- Body of a gravity tap under a carboy. Datum: where the upright barrel axis crosses the level inlet axis, 33 mm above the bench.
- Outlet nipple: 17.6 mm, 10 mm long, against a shoulder 52.5 mm from the barrel axis. Its O-ring has 2 mm cord in a 14.8 mm groove, at 47.5 mm.
- Captive nut: bore 26 mm, lip 24.9 mm, whose inner face pulls at 27.3 mm.
- Valve stem from above: thread 28 mm, 4 mm pitch, heights 18 to 30; O-ring of 2 mm cord in a 20.7 mm groove at 10.5, rising 2 mm; ball tip of 9 mm radius, centred 4 mm below the datum when shut.
- Lever: 6.5 mm thick at the barrel axis, each face closing in by 2 degrees towards the tip. Shut, it points to -X, with the carboy at +Y; it opens anticlockwise, seen from above. Its toe circles at 19.3 mm radius, heights 22.5 to 26 when shut. It must stop after 185 degrees, yet pass once at assembly.
- Hose: 5/8 inch (15.9 mm) bore.
- Lever force 20 N; steam at 121 °C.
- 20,000 a year.

Three bores meet here, so I mould it in PP with an unscrewing core for barrel and seat, a pin for the spout and a side core for the inlet. Each bore narrows inward to release its core.

The barrel is 34 mm across at the top, which leaves 3 mm round the thread. The seal bore is 24 mm and squeezes the stem's O-ring by about 18%; the inlet's 18 mm socket squeezes the other by 20%.

The seat is a solid cone of 70 degrees, from 17 mm down to the 12 mm spout, and the ball tip centres itself in it. The chamber's floor falls towards it and drains.

The spout's bead is 19 mm, 1.2 times the hose's bore. The spout ends 25 mm down, 8 mm clear of the bench.

A collar of 25.7 mm on the inlet holds the nut. A lug reaches out to 20.5 mm radius and so catches the toe by 1.2 mm; the ramp behind it lets the toe ride over at assembly.

CAD program (build123d, mm):

```python
"""Spigot housing."""

from math import radians, sqrt, tan
from build123d import *

PAD_Y = -98
BOSS_L = 19
NIPPLE_L = 10
NUT_AT = 10
NUT_L = 36
LIP_D = 24.9
LIP_L = 1.8
SPIGOT_Y = -169.5
BARREL_D, BARREL_TOP, BARREL_FOOT_D, BARREL_FOOT = 34, 30, 28.5, -10.5
SPOUT_D, BEAD_D, SPOUT_END, SPOUT_BORE = 17.5, 19, -25, 12  # takes hose of 5/8 inch bore
INLET_D = 22.6
INLET_COLLAR_D, COLLAR_LEAD, SOCKET_D, PORT_D = 25.7, 10, 18, 10
STOP_R, STOP_TOP, STOP_H = 20.5, 27.5, 5
RAMP_END = 35  # the angle at which the ramp behind the stop runs out
STEM_D = 28
STEM_THREAD_L = 12
SEAL_BORE = 24
SEAL_Z = 10.5
CHAMBER_D = 22
SEAT_D = 17
SEAT_Z = -7.5
FLOOR_FALL = 0.5
SEAT_ANGLE = 35
LEVER_TURN = 185
LEVER_T, LEVER_WEDGE = 6.5, 2  # thickness at the axis; each face closes in by this angle
INLET_END = PAD_Y - BOSS_L - SPIGOT_Y
INLET_COLLAR = PAD_Y - NUT_AT - NUT_L + LIP_L - SPIGOT_Y
THROAT_Z = SEAT_Z - (SEAT_D - SPOUT_BORE) / 2 / tan(radians(SEAT_ANGLE))


def turned(points):
    """A solid of revolution about Z through points (radius, height); a third number rounds that corner."""
    with BuildPart() as part:
        with BuildSketch(Plane.XZ) as profile:
            Polygon(*(point[:2] for point in points), align=None)
            for x, y, radius in (point for point in points if len(point) == 3):
                fillet(profile.vertices().sort_by_distance((x, y, 0))[0], radius)
        revolve(axis=Axis.Z)
    return part.part


def barrel_bore():
    """Thread, seal bore, chamber and seat."""
    root = BARREL_TOP - STEM_THREAD_L - 0.5
    return turned([(0, BARREL_TOP), (STEM_D / 2 + 0.6, BARREL_TOP), (STEM_D / 2, BARREL_TOP - 0.6), (STEM_D / 2, root, 0.6), (SEAL_BORE / 2 + 0.7, root - 0.5), (SEAL_BORE / 2 + 0.03, root - 2.3),
                   (SEAL_BORE / 2 - 0.06, SEAL_Z - 4), (CHAMBER_D / 2, SEAT_Z + FLOOR_FALL, 1), (SEAT_D / 2, SEAT_Z, 1), (SPOUT_BORE / 2, THROAT_Z), (0, THROAT_Z)])


def spout_bore():
    return turned([(0, THROAT_Z), (SPOUT_BORE / 2, THROAT_Z), (SPOUT_BORE / 2 + 0.5, SPOUT_END), (0, SPOUT_END)])


def inlet_bore():
    """Socket for the boss's nipple, and the port into the chamber."""
    r, floor = SOCKET_D / 2, BARREL_FOOT_D / 2
    return turned([(0, 0), (PORT_D / 2 - 0.2, 0), (PORT_D / 2, floor - 1), (r - 0.6, floor + 0.5, 1), (r - 0.06, INLET_END - NIPPLE_L - 1), (r + 0.04, INLET_END - 1.8), (r + 0.7, INLET_END), (0, INLET_END)]).rotate(Axis.X, -90)


r, foot, spout = BARREL_D / 2, BARREL_FOOT_D / 2, SPOUT_D / 2
with BuildPart() as part:
    with BuildSketch(Plane.XZ) as side:
        with BuildLine():
            Polyline((foot, BARREL_FOOT + 1.5), (spout, BARREL_FOOT - 1), (spout, SPOUT_END + 5.5), (BEAD_D / 2, SPOUT_END + 4), (spout - 0.7, SPOUT_END), (0, SPOUT_END), (0, BARREL_TOP), (r, BARREL_TOP))
            TangentArc((r, BARREL_TOP), (foot, BARREL_FOOT + 1.5), tangent=(0, -1))
        make_face()
        fillet(side.vertices().sort_by(Axis.X)[-2], 3)
        fillet(side.vertices().sort_by_distance((spout, BARREL_FOOT - 1, 0))[0], 1)
    revolve(axis=Axis.Z)
    add(turned([(0, 0), (INLET_D / 2 - 1, 0), (INLET_D / 2, INLET_COLLAR), (INLET_COLLAR_D / 2, INLET_COLLAR), (INLET_COLLAR_D / 2, INLET_END - COLLAR_LEAD), (LIP_D / 2 - 0.3, INLET_END), (0, INLET_END)]).rotate(Axis.X, -90))
    with BuildSketch(Plane.XY.offset(STOP_TOP).rotated((0, 0, LEVER_TURN - 180 - LEVER_WEDGE))):  # lever stop, with a ramp behind it
        with BuildLine():
            crest = Vector(sqrt(STOP_R ** 2 - (LEVER_T / 2) ** 2), LEVER_T / 2)
            ramp = TangentArc(crest, Vector(r - 0.3, 0).rotate(Axis.Z, RAMP_END), tangent=crest.rotate(Axis.Z, 90))
            Polyline(ramp @ 1, (0, crest.Y), crest)
        make_face()
    extrude(amount=-STOP_H)
    add([barrel_bore(), spout_bore(), inlet_bore()], mode=Mode.SUBTRACT)

result = part.part
```
